A press must lock a sealing washer onto a spark plug, and you are designing its tool. The datum is the seated washer's top face, on the plug's axis.

The washer is 20 mm across with a 14.2 mm bore. An M14 thread stands up through it, and the electrode reaches up to 24 mm above the datum. Push the washer's inner edge under the thread at a few places, without touching the thread. Expect a tool to sink into the washer at a pressure of about 560 MPa.

The ram has a 16 mm bore, 21 mm deep, and an M6 side screw 9 mm above its lower face. At full stroke that face would be 45 mm above the datum. Keep at least 2 mm of stroke in hand, so that the full 3.9 kN reaches the washer. One blow every 3 s; twelve tools a year.

At 560 MPa, 3.9 kN can sink about 7 mm² of tool into the washer. I spread that over three teeth at 120°, so that the push stays central. Each is 2 mm wide and 1.15 mm across its root: 6.9 mm² in all. They stand 0.6 mm high. Once they are in, the flat nose lands on roughly 135 mm² and the pressure falls to 29 MPa, which ends the stroke.

The 14.4 mm bore clears the thread, and its 28 mm depth clears the electrode. The body is 48 mm long, leaving 3 mm of stroke. It is 24 mm across and tapers to the washer's 20 mm at the nose.

I turn it from O1 with a complete wedge ridge, then mill the ridge away except for the teeth. After hardening, shank and tips are ground. The 15.96 mm shank is 18 mm long, with a relief so its shoulder seats on the ram.

CAD program (build123d, mm):

```python
"""Staking punch. The origin is on the axis at the shoulder that meets the ram, with z up; the flat nose, at z = -48, lands on the washer."""

from build123d import *

UNDERCUT_R, UNDERCUT_FLAT, UNDERCUT_L = 0.6, 1, 2.5  # at a shoulder that is hardened and ground
PUNCH_L = 48
PUNCH_D = 24
PUNCH_BORE = 14.4
SHANK = 16
SHANK_L = 18
SHANK_END = [(SHANK / 2 - 0.02, 0), (SHANK / 2 - 0.02, SHANK_L - 1), (SHANK / 2 - 1, SHANK_L), (0, SHANK_L)]
PUNCH = [(0, 28 - PUNCH_L), (PUNCH_BORE / 2, 28 - PUNCH_L), (PUNCH_BORE / 2, 1 - PUNCH_L), (PUNCH_BORE / 2 + 1, -PUNCH_L),
         (PUNCH_D / 2 - 2, -PUNCH_L), (PUNCH_D / 2, 6 - PUNCH_L), (PUNCH_D / 2, 0), *SHANK_END]
TEETH, TOOTH_W, TOOTH_H, TOOTH_TIP, TOOTH_ROOT = 3, 2, 0.6, (8, 8.2), 8.55
STAKING_PUNCH = [*PUNCH[:2], (PUNCH_BORE / 2, TOOTH_TIP[0] - PUNCH_BORE / 2 - TOOTH_H - PUNCH_L), *[(r, -PUNCH_L - TOOTH_H) for r in TOOTH_TIP],
                 (TOOTH_ROOT, -PUNCH_L), *PUNCH[4:]]


def anticlockwise(points):
    area = sum(a[0] * b[1] - b[0] * a[1] for a, b in zip(points, points[1:] + points[:1]))
    return points if area > 0 else points[::-1]


def revolved(profile):
    """A round piece from its half section, as (radius, height)."""
    with BuildSketch(Plane.XZ) as sketch:
        Polygon(*anticlockwise(profile), align=None)
    revolve(sketch.sketch, Axis.Z)


def undercut(r, z, way):
    """The relief where a round of radius r meets its shoulder at height z: a ramp in, and a radius out."""
    root = r - UNDERCUT_R
    with BuildSketch(Plane.XZ) as sketch:
        Polygon(*anticlockwise([(r + 1, z), (root, z), (root, z + way * UNDERCUT_FLAT), (r, z + way * UNDERCUT_L), (r + 1, z + way * UNDERCUT_L)]), align=None)
        fillet(sketch.vertices().sort_by_distance((root, z))[0], UNDERCUT_R)
    revolve(sketch.sketch, Axis.Z, mode=Mode.SUBTRACT)


def hollow_punch(part, profile):
    """A punch that goes over the plug's thread, with a radius at the floor of its bore."""
    revolved(profile)
    fillet(part.edges().filter_by(GeomType.CIRCLE).filter_by_position(Axis.Z, profile[1][1] - 1, profile[1][1] + 1), UNDERCUT_R)
    undercut(*SHANK_END[0], 1)


with BuildPart() as part:
    hollow_punch(part, STAKING_PUNCH)
    with BuildSketch(Plane.XY.offset(-PUNCH_L)):
        Circle(PUNCH_D / 2)
        with PolarLocations(TOOTH_TIP[0], TEETH):
            Rectangle(TOOTH_TIP[0], TOOTH_W, mode=Mode.SUBTRACT)
    extrude(amount=-TOOTH_H, mode=Mode.SUBTRACT)

result = part.part
```
